Inside a fan-cooled instrument, a barrier is needed just behind two heat sinks so that air passes through their fins and not around them. Take x from the case's centreline and z from the circuit board's top. The case is 177.6 mm wide inside with its roof at z = 53, and the roof may sag 1.7 mm under load. Floor edges stand at x = ±82.8 and outward, up to z = 6.4; the board is 163 mm wide.

The sinks' 6 mm spines are centred at x = 57 and -23, each with an M3 thread in its end at z = 34. Fins reach 18 mm to the right of each spine from z = 0 to 49.3, and 16 mm to the left from z = 28.8 to 49.3. The sinks can reach 85 °C, and bare 200 V circuits are close by, so the barrier must neither conduct nor feed a flame. 300 a year.

The barrier carries only a slight air pressure, so a flat 1 mm sheet is enough. Flame-retardant polycarbonate insulates and stays stiff at 85 °C. It is routed from sheet with a 3 mm cutter, with no bends and no tool of its own. A laser would char the edges, and char can conduct.

The outline is 175 mm wide and reaches z = 51, leaving 1.3 mm at each side and 2.0 mm under the roof, just more than its sag. The lowest 7 mm narrows to 163 mm to pass between the floor edges, and the sheet stops 1 mm above the board. These gaps leak some air, which is the price of keeping the barrier clear of the case.

Each sink has two windows, 18 x 37.3 mm on the right and 16 x 18 mm on the left, placed over the fins. The 8 mm web between them covers the spine and holds a 3.7 mm screw hole, loose enough for two separately mounted sinks. Corners are rounded to 2 mm so that cracks do not start there.

The model, in CadQuery:

```python
"""Baffle. It shuts the case's section behind the heat sinks, so that the fan draws through their fins. The board's top is y = 0."""

import cadquery as cq

M3_LOOSE = 3.7
BOARD_W = 163
CHANNELS = (40, -40)
SINK_X = 17
FIN_L = 18
FIN_T = 1.3
FIN_PITCH = 4.8
FINS = 11
UPPER_FINS = 5
UPPER_FIN_L = 16
SINK_H = (FINS - 1) * FIN_PITCH + FIN_T
BAFFLE_W, BAFFLE_H, BAFFLE_T, BAFFLE_R, BAFFLE_GAP, BAFFLE_NOTCH, BAFFLE_RIM, BAFFLE_WEB, BAFFLE_SCREW_H = 175, 50, 1, 2, 1, 7, 6, 8, 34

standing = (True, False, False)
baffle = (
    cq.Workplane("XY", origin=(0, BAFFLE_GAP, 0))
    .box(BOARD_W, BAFFLE_H, BAFFLE_T, centered=standing)
    .union(
        cq.Workplane("XY", origin=(0, BAFFLE_GAP + BAFFLE_NOTCH, 0))
        .box(BAFFLE_W, BAFFLE_H - BAFFLE_NOTCH, BAFFLE_T, centered=standing)
    )
    .edges("|Z")
    .fillet(BAFFLE_R)
)

for side, width, height in ((1, FIN_L, SINK_H - 2 * BAFFLE_RIM), (-1, UPPER_FIN_L, UPPER_FINS * FIN_PITCH - BAFFLE_RIM)):
    x = SINK_X + side * (BAFFLE_WEB + width) / 2
    y = SINK_H - BAFFLE_RIM - height / 2
    windows = (
        cq.Workplane("XY")
        .pushPoints([(c + x, y) for c in CHANNELS])
        .rect(width, height)
        .extrude(BAFFLE_T)
        .edges("|Z")
        .fillet(BAFFLE_R)
    )
    baffle = baffle.cut(windows)

result = (
    baffle.faces(">Z")
    .workplane(origin=(0, 0, 0))
    .pushPoints([(c + SINK_X, BAFFLE_SCREW_H) for c in CHANNELS])
    .hole(M3_LOOSE)
)
```
